This piece is the foot of a small free-standing desk robot arm. Positions are in mm from the centre of its post pattern, x to the rear.

- Four M3 screws at (±24, ±24) rise from it and carry a plate whose underside is 19.5 above the desk.
- A servo hangs from that plate to 1.1 above the desk. It fills x -9.6 to 2.6, y -16.6 to 6. Its lead leaves at y = 6 and needs 12 to bend upward. Two screw tips come down to 6.5 at (-13, -5.3) and (6, -5.3).
- A controller stands on M2.5 screws at (100.5, -20.3), (52.2, -19.1), (95.4, 31.7) and (67.4, 31.7).
- Stick-on feet are 5 high, 10 across on top and 8.4 at the desk.
- The arm's centre of mass can lie 44 to either side.
- Room on the desk: 170 x 110.
- Indoor use; 3,000 a year.

Stability sets the width. At 94 mm, the feet can sit with their centres 42 mm out and touch the desk to 46.2 mm, just beyond the 44 mm centre of mass. The length of 150 mm runs from 46 mm ahead of the post centre to 3.5 mm behind the last controller hole.

The plate is laser-cut from 3 mm acrylic: it is flat, full of holes and needs no tool. On 5 mm feet it lies at the height of the servo's lower end, so it needs an opening. I use a 57 mm square turned by 45°. Its flat sides pass 28.5 mm from the centre, while the post holes are 33.9 mm out, which leaves 3.8 mm of plate beside each. The same square unturned would cut the post holes away. The corners of the opening leave at least 6.9 mm to the plate's edge.

Post holes are 3.3 mm and controller holes 2.9 mm, both free fits. Three more 3.3 mm holes are spare.

The model, in build123d:

```python
"""Base plate."""

from build123d import *

T = 3
CLEAR = 3.3
CORNER = 3
BASE_L, BASE_W, BASE_R, BASE_FRONT = 150, 94, 10, -46
SPARE_HOLES = [(47, -41), (54, -36), (83, -36)]
POST_PITCH = 48
PIVOT_PLATE = 57
UNO_AT = (103, -34.3)
BOARD_CLEAR = 2.9
UNO_HOLES = [(13.97, 2.54), (15.24, 50.8), (66.04, 7.62), (66.04, 35.56)]


def holes(places, d):
    with Locations(*places):
        Circle(d / 2, mode=Mode.SUBTRACT)


BASE_MIDDLE = BASE_FRONT + BASE_L / 2
POSTS = [(x * POST_PITCH / 2, y * POST_PITCH / 2) for x in (-1, 1) for y in (-1, 1)]
SPACERS = [(UNO_AT[0] - y, UNO_AT[1] + x) for x, y in UNO_HOLES]

with BuildPart() as part:
    with BuildSketch():
        with Locations((BASE_MIDDLE, 0)):
            RectangleRounded(BASE_L, BASE_W, BASE_R)
        RectangleRounded(PIVOT_PLATE, PIVOT_PLATE, CORNER, rotation=45, mode=Mode.SUBTRACT)  # the base servo dips into it
        holes(POSTS + SPARE_HOLES, CLEAR)
        holes(SPACERS, BOARD_CLEAR)
    extrude(amount=T)

result = part.part
```
